Floor of the battery well in an outdoor tracked carrier. Measure from the well's front edge (y) and centre line (x); z = 0 is the top of the two supports.
- Supports: two cross members, 40 mm wide, centred at y = 20 and 246 mm.
- Side walls: two beams with inner faces 212 mm apart, 40 mm high.
- A cross tube closes the front from z = 40 mm up, over y = 0 to 40 mm.
- Load: two packs of 3.35 kg, each 100 mm wide, 200 mm long and 128 mm high, centred at x = ±52 and y = 142 mm. They stand on 2 mm adhesive pads and lift out upward.
- Nothing yet keeps the packs from sliding rearward.
- Another floor begins at y = 254 mm.
- Jolts of 2 g; rain and mud.
- Yearly need: 300.

The beams and the cross tube already hold the packs on three sides, so the tray adds only the fourth: a lip 30 mm high, folded up at the rear. Its inner face is at 245 mm, 3 mm behind the packs.

The sheet is 211 mm wide, which drops between the beams with 0.5 mm a side. It is 248 mm long, so it lands 22 mm deep on the rear support and leaves 6 mm to the next floor.

Strength asks little. Both packs at 2 g are 131 N over a free span of 186 mm, about 10 MPa in 3 mm sheet. S235 is enough, and 3 mm welds to the supports without burning through.

One laser-cut blank and one bend of 3 mm inner radius make it. With 300 a year a press tool would not pay. There are no holes, because the pads stick to the plain floor.

The part in build123d (millimetres):

```python
"""Pack tray."""

from build123d import *

STATIONS = (-230, -82, 66, 220)
TUBE_W = 40
CROSS_YS = ((STATIONS[0] + STATIONS[1]) / 2, (STATIONS[2] + STATIONS[3]) / 2)
SHORT_TIE_YS = (CROSS_YS[0], 70)
BEAM_FRONT = CROSS_YS[0] - TUBE_W / 2
TRAY_T, TRAY_W, TRAY_LIP, TRAY_BEND = 3, 211, 30, 3
PACK_TRAY_L = SHORT_TIE_YS[1] + 2 - BEAM_FRONT

with BuildPart() as tray:
    with BuildSketch(Plane.YZ) as section:
        back = PACK_TRAY_L - TRAY_T
        Polygon((0, 0), (PACK_TRAY_L, 0), (PACK_TRAY_L, TRAY_LIP), (back, TRAY_LIP), (back, TRAY_T), (0, TRAY_T), align=None)
        fillet(section.vertices().sort_by_distance((back, TRAY_T, 0))[0], TRAY_BEND)
        fillet(section.vertices().sort_by_distance((PACK_TRAY_L, 0, 0))[0], TRAY_BEND + TRAY_T)
    extrude(amount=TRAY_W / 2, both=True)

result = tray.part
```
